- Takes the side load of a mooring swivel's shaft; a thrust bearing above takes the pull.
- The shaft is 30.0 mm, stainless, and turns slowly and seldom, in oil.
- Datum: the thrust bearing's seat in the stainless case. The bearing's lower washer covers the seat from 32 to 47 mm diameter and must keep a broad land there.
- This part sits in the case directly below the seat, which is bored to suit it. The shaft seal's groove begins 38.6 mm down.
- Worst load: 3.9 kN across the shaft, applied 76 mm below the seat, when the buoy is towed against its stop.
- Ten a year.

The load acts well below the bush, so tilting governs, and length is what helps. At 36 mm long, the mean pressure is 3,900 / (30 x 36) = 3.6 MPa. The tilting moment about its middle, 3.9 kN x 58 mm, adds 35 MPa at the edge: about 38 MPa in all. A 20 mm bush would see some 135 MPa. The 36 mm end just short of the seal groove.

Phosphor bronze bears that edge load at slow speed, in oil, against stainless steel.

The wall is about 2.5 mm. A 35 mm outside leaves the washer a land from 35 to 47 mm on the case itself.

The bush is turned 35.05 mm outside for a light press, with a bore of 30.1 mm. The press closes the bore by about 0.05 mm, which leaves 0.05 mm for the shaft. It needs no flange: the bearing's washer above covers its edge and the case's step holds it below. A small chamfer at its lower end leads in the press.

The model, in CadQuery:

```python
"""Swivel bush."""

import cadquery as cq

SHAFT_D = 30
SHAFT_BUSH = (35, 36)
BRONZE_PRESS, BRONZE_PLAY = 0.05, 0.1  # a bush's bore closes by its press


def bush(d, length, bore, press, play):
    """A plain bearing; the part that is pressed in hangs under z = 0. Its neighbours keep it from working out."""
    return (
        cq.Workplane("XY")
        .circle((d + press) / 2)
        .extrude(-length)
        .faces("<Z")
        .edges()
        .chamfer(0.3)
        .faces(">Z")
        .workplane()
        .hole(bore + play)
        .faces(">Z")
        .edges(cq.selectors.RadiusNthSelector(0))
        .chamfer(0.3)
    )


result = bush(*SHAFT_BUSH, SHAFT_D, press=BRONZE_PRESS, play=BRONZE_PLAY)
```
